This block joins two box beams and carries a drone's front left arm.
- Datum: where the beams' centre lines cross, at underside level; x forward, y outboard.
- Beams: 46 high, inside 26 × 35, floor 5 thick. The side beam ends at x −56, the cross beam at y −70.
- Arm hinge: its 58 mm square foot sits on a face centred at (18, 0, 32), looking 52° outboard of forward. Four M6 screws in a 35 mm square, rolled 18° with the rear side down. A 21 mm cable conduit passes the middle.
- Beam screws, M6: side at x −78 and −100, cross at y −82 and −122, all 27 up.
- From below, M6: x −66 and −114 for a leg; y −80 and −125.
- Two M4 rib screws pass at y −112, 16 and 33 up.
- A deck lies at 46, with M4 screws at (−35, −8) and (11, −47).
- Load: 530 N upward, 827 mm out from the face.
- 150 a year.

The arm puts 530 × 0.827 = 438 N m on the face, and the block must turn it into two beams at an odd angle. Milling it from solid 6061-T6 avoids welds at the most loaded joint and needs no casting tool for 150 a year.

Each beam gets a tongue, 70 mm long in the side beam and 65 mm in the cross beam. They are 25.2 × 34.2 mm, 0.8 mm under the beams' inside both ways. Screws pull them onto the floor and outer wall, and the gap above can be bonded. A 1.5 mm chamfer at the tips helps them enter.

The body is 46 mm high, flush with the beams, so the deck lies flat. Only behind the hinge face does a wall 22 mm thick and 76 mm wide rise to 64 mm, to back the rolled screw pattern. Those M6 threads are 17 mm deep. A 25 mm bore takes the conduit. Corners of 10 mm radius suit a stout cutter.

The model, in FreeCAD:

```python
"""Corner front left, in the airframe's coordinates: the brief's datum lies at (322, 182, 572), and the axes point the same way."""

import math
import FreeCAD as App
import Part
from FreeCAD import Vector

SIDES = (-1, 1)
BEAM_W, BEAM_H, BEAM_WALL, BEAM_FLOOR, BEAM_ROOF = 32, 46, 3, 5, 6
BEAM_Y, BEAM_Z, BEAM_FRONT = 182, 572, 266
BEAM_TOP = BEAM_Z + BEAM_H
BEAM_BOLTS = (222, 244)
BOLT_Z = BEAM_Z + 27
TONGUE_PLAY, TONGUE_LEAD, CROSS_FLOOR_BOLTS, FLOOR_THREAD = 0.8, 1.5, (57, 102), 15.5
TONGUE_END = 196
CROSS_X, CROSS_HALF, CROSS_TONGUE, CROSS_BOLTS = 322, 112, 47, (60, 100)
CORNER_TOP, CORNER_FACE, CORNER_WALL = 636, 38, 22
DECK_SCREWS = ((287, 174), (333, 135))
RIB_Y = 70
RIB_BOLTS = (588, 605)
MOTOR_X, MOTOR_Y, ARM_Z, ARM_L = 849, 834, 604, 718
ARM_YAW = 52
PIN_LEAN = 18
STUB_L = 109
STUB_BOLT = 17.5
CABLE_WAY = 25
LEG_X = 232
LEG_FLANGE = 24
X, Y, Z = Vector(1, 0, 0), Vector(0, 1, 0), Vector(0, 0, 1)
PITCH = {4: 0.7, 6: 1}
CLEAR = {4: 4.5}


def sin(a):
    return math.sin(math.radians(a))


def cos(a):
    return math.cos(math.radians(a))


def outline(points):
    """A polygon whose corners (x, y, radius) are rounded."""
    corners = []
    for i, p in enumerate(points):
        corner = Vector(p[0], p[1], 0)
        if len(p) == 2:
            corners.append((corner, None, corner))
            continue
        radius = p[2]
        last, following = points[i - 1], points[(i + 1) % len(points)]
        before = (Vector(last[0], last[1], 0) - corner).normalize()
        after = (Vector(following[0], following[1], 0) - corner).normalize()
        angle = before.getAngle(after) / 2
        reach = radius / math.tan(angle)
        middle = corner + (before + after).normalize() * (radius / math.sin(angle) - radius)
        corners.append((corner + before * reach, middle, corner + after * reach))
    edges = []
    for i, (start, middle, stop) in enumerate(corners):
        if middle is not None:
            edges.append(Part.Arc(start, middle, stop).toShape())
        edges.append(Part.LineSegment(stop, corners[(i + 1) % len(corners)][0]).toShape())
    return Part.Face(Part.Wire(edges))


def prism(points, start, stop):
    return outline(points).extrude(Z * (stop - start)).translated(Z * start)


def holes(points, along, d, depth):
    return [Part.makeCylinder(d / 2, depth, p, along) for p in points]


def tapped(points, along, d, depth):
    """A blind thread, drilled three pitches deeper."""
    return holes(points, along, d, depth) + holes(points, along, round(d - PITCH[d], 1), depth + 3 * PITCH[d])


def tongue(x, y, way):
    """Fills a beam's end, and has a lead-in all round its tip."""
    bottom, top = BEAM_Z + BEAM_FLOOR, BEAM_TOP - BEAM_ROOF - TONGUE_PLAY
    box = Part.makeBox(x[1] - x[0], y[1] - y[0], top - bottom, Vector(x[0], y[0], bottom))
    tip = max(e.CenterOfMass.dot(way) for e in box.Edges)
    return box.makeChamfer(TONGUE_LEAD, [e for e in box.Edges if e.CenterOfMass.dot(way) > tip - 1e-4])


# The hinge's face: out along the arm, and across it. The pin leans, so that the front arms fold down
out = Vector(cos(ARM_YAW), sin(ARM_YAW), 0)
across = Vector(-sin(ARM_YAW), cos(ARM_YAW), 0)
fold = across * cos(PIN_LEAN) - Z * sin(PIN_LEAN)
pin = out.cross(fold)
face = Vector(MOTOR_X, MOTOR_Y, ARM_Z) - out * (ARM_L + STUB_L)

# A tongue into each beam, and a face for the hinge
half = BEAM_W / 2 - BEAM_WALL
outer, inner, root = BEAM_Y + half, BEAM_Y - half + TONGUE_PLAY, BEAM_FRONT + 12
far, near = CROSS_X + half, CROSS_X - half + TONGUE_PLAY
a, b = face + across * CORNER_FACE, face - across * CORNER_FACE
plan = [(BEAM_FRONT, outer), (root, outer, 10), (a.x, a.y, 2), (b.x, b.y, 2), (far, CROSS_HALF + 10, 10), (far, CROSS_HALF),
        (near, CROSS_HALF), (near, CROSS_HALF + 10, 10), (root, inner, 10), (BEAM_FRONT, inner)]
corner = prism(plan, BEAM_Z, CORNER_TOP)

# Above the beams, only the wall behind the hinge stays
around = prism([(-200, 200), (50, 200), (50, CORNER_FACE), (-CORNER_WALL, CORNER_FACE, 2),
                (-CORNER_WALL, -CORNER_FACE, 2), (50, -CORNER_FACE), (50, -200), (-200, -200)], BEAM_TOP - ARM_Z, 50)
corner = corner.cut(around.transformed(App.Placement(face, App.Rotation(Z, ARM_YAW)).toMatrix()))

tongues = [tongue((TONGUE_END, BEAM_FRONT), (inner, outer), -X), tongue((near, far), (CROSS_TONGUE, CROSS_HALF), -Y)]
corner = corner.fuse(tongues).removeSplitter()

cuts = holes([face], -out, CABLE_WAY, 80)
cuts += tapped([face + fold * (i * STUB_BOLT) + pin * (j * STUB_BOLT) for i in SIDES for j in SIDES], -out, 6, 17)
cuts += holes([Vector(b, outer, BOLT_Z) for b in BEAM_BOLTS], -Y, 6, 2 * half)
cuts += holes([Vector(far, b, BOLT_Z) for b in CROSS_BOLTS], -X, 6, 2 * half)
cuts += holes([Vector(far, RIB_Y, z) for z in RIB_BOLTS], -X, CLEAR[4], 2 * half)
cuts += tapped([Vector(LEG_X + i * LEG_FLANGE, BEAM_Y, BEAM_Z) for i in SIDES], Z, 6, FLOOR_THREAD)
cuts += tapped([Vector(CROSS_X, b, BEAM_Z) for b in CROSS_FLOOR_BOLTS], Z, 6, FLOOR_THREAD)
cuts += tapped([Vector(x, y, BEAM_TOP) for x, y in DECK_SCREWS], -Z, 4, 10)

result = corner.cut(cuts).removeSplitter()
Part.show(result)
```
